This piston opens and shuts the liquid in a spray nozzle. Measure along its axis from the cover face it rests on.

The aluminium housing has a 13.8 mm relief up to 1 mm, where pilot air enters, then a 13 H7 cylinder to 12.7. A 6.5 H7 land runs from 13.5 to 15.5. Beyond it a liquid chamber, fed by a 2 mm drilling, widens to a floor at 19.5. The piston moves 3 mm and stops on that floor.

At rest it must seal the land; when open it must pass liquid back through it, and stay guided. Its O-rings are 10 × 1.5 for the cylinder and 3.7 × 1.5 for the land. A return spring, 9.5 mm inside, stands on the housing at 13.5 and needs 9.2 mm of length at rest.

Pilot air reaches 7 bar, so 93 N. We need 3,000 a year, for wet service at 100 °C.

Length follows from the travel: 19.5 less 3 is 16.5 mm. I turn the piston from brass C360, which runs well on anodised aluminium and resists the wet. All running diameters and both grooves come from one chucking.

A 6 mm boss holds the head 0.5 mm off the cover, so pilot air can spread behind it. The head ends at 4.3 mm, which leaves the spring its 9.2 mm, and a 9.3 mm step centres the coil.

The rod is 6.45 mm. Three flats, 2.2 mm from the axis, open about 10 mm² for liquid, against 3.1 mm² in the feed drilling. They are 5 mm long, so with the valve open they reach past both ends of the 2 mm land. The ribs between them guide the rod.

The end that carries the valve ring is 6.3 mm across. A vee behind it lets liquid into the flats.

The model, in CadQuery:

```python
"""Piston."""

import cadquery as cq

FINE_EDGE = 0.2
DRIVE_RING = (10, 1.5)
VALVE_RING = (3.7, 1.5)
GROOVE_W = {1: 1.4, 1.5: 2}  # by cord
GROOVE_DEPTH = {1: 0.85, 1.5: 1.3, 2: 1.65}  # the gap that squeezes each cord
PLAY = 0.05
SPIGOT_L = 2.5
STROKE = 3
CYLINDER_D = 13
LAND_D = 6.5
INLET_DEPTH = 22
BOSS_D, BOSS_L, HEAD_END = 6, 0.5, 4.3
DRIVE_GROOVE = (BOSS_L + HEAD_END) / 2
SPRING_SEAT_D, SPRING_SEAT_L = 9.3, 1
PISTON_L, SPOOL_D, SPOOL_L = INLET_DEPTH - SPIGOT_L - STROKE, 6.3, 3.2
VALVE_GROOVE = PISTON_L - SPOOL_L / 2
THROAT_D, THROAT_L = 5.9, 0.45  # the vee behind the spool that lets the liquid into the flats
FLATS, FLAT_R, FLAT_L = 3, 2.2, 5


def turned(profile):
    """A solid of revolution about z, through points (radius, z)."""
    return cq.Workplane("XZ").polyline(profile).close().revolve(360, (0, 0, 0), (0, 1, 0))


def groove(bore, ring, middle, play=PLAY):
    """Profile points of an O-ring groove in a piece that slides in this bore."""
    rim, floor, half = (bore - play) / 2, bore / 2 - GROOVE_DEPTH[ring[1]], GROOVE_W[ring[1]] / 2
    return [(rim, middle - half), (floor, middle - half), (floor, middle + half), (rim, middle + half)]


head, rod, seat, spool = (CYLINDER_D - PLAY) / 2, (LAND_D - PLAY) / 2, SPRING_SEAT_D / 2, SPOOL_D / 2
seat_end, spool_start = HEAD_END + SPRING_SEAT_L, PISTON_L - SPOOL_L
piston = turned([(0, 0), (BOSS_D / 2, 0), (BOSS_D / 2, BOSS_L), (head, BOSS_L), *groove(CYLINDER_D, DRIVE_RING, DRIVE_GROOVE),
                 (head, HEAD_END), (seat, HEAD_END), (seat, seat_end), (rod, seat_end), (rod, spool_start - THROAT_L),
                 (THROAT_D / 2, spool_start), (spool, spool_start + THROAT_L), *groove(LAND_D, VALVE_RING, VALVE_GROOVE, LAND_D - SPOOL_D),
                 (spool, PISTON_L), (0, PISTON_L)])

rims = [(BOSS_D / 2, 0), (head, BOSS_L), (head, HEAD_END), (seat, seat_end), (spool, PISTON_L)]
piston = (
    piston.edges("%CIRCLE")
    .filter(lambda e: any(abs(e.radius() - r) < 0.01 and abs(e.Center().z - z) < 0.01 for r, z in rims))
    .chamfer(FINE_EDGE)
)

flats = (
    cq.Workplane("XY", origin=(0, 0, spool_start))
    .polarArray(FLAT_R + LAND_D / 2, 0, 360, FLATS)
    .rect(LAND_D, LAND_D)
    .extrude(-FLAT_L)
)

result = piston.cut(flats)
```
